Over each of a spray drone's four leg mounts, the two body plates, 1.5 mm thick and 47 mm apart, have to be tied together so that a side push on the leg reaches both. Two M4 screws, 19 mm apart on a line across the drone, come down through the upper plate, through this part and the lower plate into the mount; a 100 N push at the skid brings 24 N m in the plane of these screws at the lower end. Four more screw heads, 7.6 mm across, lie on the lower plate level with the two screws and 10 mm before and behind their line, and a straight key must still reach them from above; 1,200 a year.

To pass a moment between two plates, the part needs its metal at the two screws and little between. An extruded section does this: two 8 mm columns with 4.5 mm holes, 19 mm apart, joined by a 2.5 mm web with 1 mm fillets. It is cut from 6063-T6 and faced to 47 mm, so that the plates stay parallel.

The 24 N m become a push in one column and a pull at the other, 24 / 0.019 = 1.3 kN each. An M4 screw tightened to about 2.9 kN keeps the pulled side shut. The moment adds about 48 MPa to the stress of clamping in the post. At the upper plate the moment has become a force in the plate's own plane, 24 / 0.0485 = 0.5 kN, which thin sheet carries well.

The columns reach only 4 mm from the screws' line. The neighbouring heads begin at 6.2 mm, so a key comes straight down beside the post.

The model, in CadQuery:

```python
"""Leg post."""

import cadquery as cq

CLEAR = {3: 3.4, 4: 4.5, 5: 5.5, 6: 6.6}
PLATE_GAP = 47
LEG_SCREW = (9.5, 10)
BRACE_D, BRACE_WEB = 8, 2.5  # a post over each leg mount takes the leg's side moment into both plates, as a pull and a push in their planes
BRACE_SCREWS = [(s * LEG_SCREW[0], 0) for s in (1, -1)]


post = (
    cq.Workplane("XY")
    .rect(2 * LEG_SCREW[0], BRACE_WEB)
    .extrude(PLATE_GAP)
    .pushPoints(BRACE_SCREWS)
    .circle(BRACE_D / 2)
    .extrude(PLATE_GAP)
)
post = (
    post.edges("|Z")
    .filter(lambda e: abs(abs(e.Center().y) - BRACE_WEB / 2) < 0.01)
    .fillet(1)
)
post = (
    post.faces(">Z")
    .workplane(origin=(0, 0, PLATE_GAP))
    .pushPoints(BRACE_SCREWS)
    .hole(CLEAR[4])
)

result = post
```
